Design the blade for drone rotors that turn counter-clockwise seen from above, two to a rotor. It swings on a 7 mm upright pin 22 mm from the rotor's axis, between a lower bar 16 mm wide and a washer, with 5.9 mm of height there. A spring washer of 9 × 12 mm, sunk in the bar, lifts the root against the washer above. The blade must fold about 120 degrees either way, where it stops on a post whose face is 11.2 mm from the pin. The next rotor's axis is 600 mm away, so the tip must stay within 280 mm of its own axis. Two blades together give 46 N at 5,800 rpm and 18 to 23 N in hover, in sun and light rain. Blades are sold in balanced pairs, and 1,800 of this hand are needed a year.

A twisted blade at 1,800 a year repays a mould, and glass-filled nylon carries the pull. At 5,800 rpm that is about 1.1 kN, an estimate. Beside the pin's hole the section is (16 − 7.2) × 5.5 = 48 mm², so 23 MPa. In the neck beyond it, bending adds to the pull, for about 33 MPa, also an estimate.

The root is a 16 mm disc, 5.5 mm thick, which leaves 0.4 mm of height for moulding scatter and for swelling in damp. The disc clears the post by 3.2 mm as it swings, and the neck beyond it meets the post at about 120 degrees either way. The hole is 7.2 mm, free on the pin.

The tip lies 254 mm from the rotor's axis. The chord is widest, 46 mm, at 72 mm radius and narrows to 9 mm at the tip. Pitch falls from 23 degrees near the root to 6.4 degrees at the tip, since the outer part moves faster. The blade leaves its root level and rises 12 mm toward the tip. Its edges are 0.8 mm thick, so that the mould fills. The gate is trimmed on a small flat at the root.

The part in CadQuery (millimetres):

```python
"""Blade CCW."""

import math
import cadquery as cq

BLADE_BOLT_R = 22
ROOT_R = 8
ROOT_T = 5.5
ROOT_NECK = 14
ROOT_END = 30
ROOT_BORE = 7.2
GATE_FLAT = 0.4  # where the gate is trimmed
BLADE_EDGE = 0.8  # the edges are blunt
BLADE_ROWS = [(36, 16, 9, 5.4, 0.5, -0.3), (45, 25, 20, 5, 1, -0.1), (57, 38, 23, 4.6, 2, 0.2), (72, 46, 21, 4.2, 2.5, 0.4), (95, 45, 16.5, 4, 1.5, 0.7),
              (125, 40, 13, 3.6, 0.5, 1.6), (160, 33.5, 10, 3, -0.5, 3), (200, 26, 8, 2.4, -1.5, 5.4), (232, 20, 7, 2, -2, 8.6), (246, 16, 6.6, 1.7, -2.5, 10.6), (254, 9, 6.4, 1.4, -4, 12)]


def polar(radius, degrees, centre=(0, 0)):
    return centre[0] + radius * math.cos(math.radians(degrees)), centre[1] + radius * math.sin(math.radians(degrees))


def tangent(point, centre, radius, side):
    """Where a line from the point touches the circle."""
    dx, dy = point[0] - centre[0], point[1] - centre[1]
    return polar(radius, math.degrees(math.atan2(dy, dx) + side * math.acos(radius / math.hypot(dx, dy))), centre)


def blade_sections(hand):
    """For each station, the points of the upper and of the lower face from the leading edge back. The origin is on the pin's axis at half the root's height, 22 from the rotor's axis, and x points outward."""
    steps = [0, 0.03, 0.1, 0.22, 0.38, 0.56, 0.74, 0.88, 1]
    sections = [[[cq.Vector(ROOT_END - BLADE_BOLT_R, hand * ROOT_NECK * (0.5 - u), side * ROOT_T / 2) for u in steps] for side in (1, -1)]]
    for radius, chord, pitch, thickness, lead, rise in BLADE_ROWS:
        width, drop = polar(chord, pitch)

        def point(u, side):
            full = 2.6 * math.sqrt(u + 0.01) * (1 - u) - 0.26 * (1 - u) ** 6
            camber = 0.12 * chord * u * (1 - u)
            return cq.Vector(radius - BLADE_BOLT_R, hand * (lead + width * (0.5 - u)), rise + drop * (0.5 - u) + camber + side * (BLADE_EDGE + (thickness - BLADE_EDGE) * full) / 2)

        sections.append([[point(u, side) for u in steps] for side in (1, -1)])
    return sections


def blade(hand):
    def wire(upper, lower):
        spans = list(range(len(upper)))
        return cq.Wire.assembleEdges([
            cq.Edge.makeSpline(upper, parameters=spans),
            cq.Edge.makeLine(upper[-1], lower[-1]),
            cq.Edge.makeSpline(lower[::-1], parameters=spans),
            cq.Edge.makeLine(lower[0], upper[0]),
        ])

    neck = (ROOT_END - BLADE_BOLT_R, ROOT_NECK / 2)
    root_r = ROOT_R - 0.01
    touch = tangent(neck, (0, 0), root_r, 1)
    flat_x = GATE_FLAT - ROOT_R
    flat_y = math.sqrt(root_r ** 2 - flat_x ** 2)
    root = (
        cq.Workplane("XY")
        .moveTo(*neck)
        .lineTo(*touch)
        .threePointArc(polar(root_r, 120), (flat_x, flat_y))
        .lineTo(flat_x, -flat_y)
        .threePointArc(polar(root_r, -120), (touch[0], -touch[1]))
        .lineTo(neck[0], -neck[1])
        .close()
        .moveTo(0, 0)
        .circle(ROOT_BORE / 2)
        .extrude(ROOT_T / 2, both=True)
    )
    aerofoil = cq.Solid.makeLoft([wire(*s) for s in blade_sections(hand)])
    return root.union(cq.Workplane(obj=aerofoil))


result = blade(1)
```
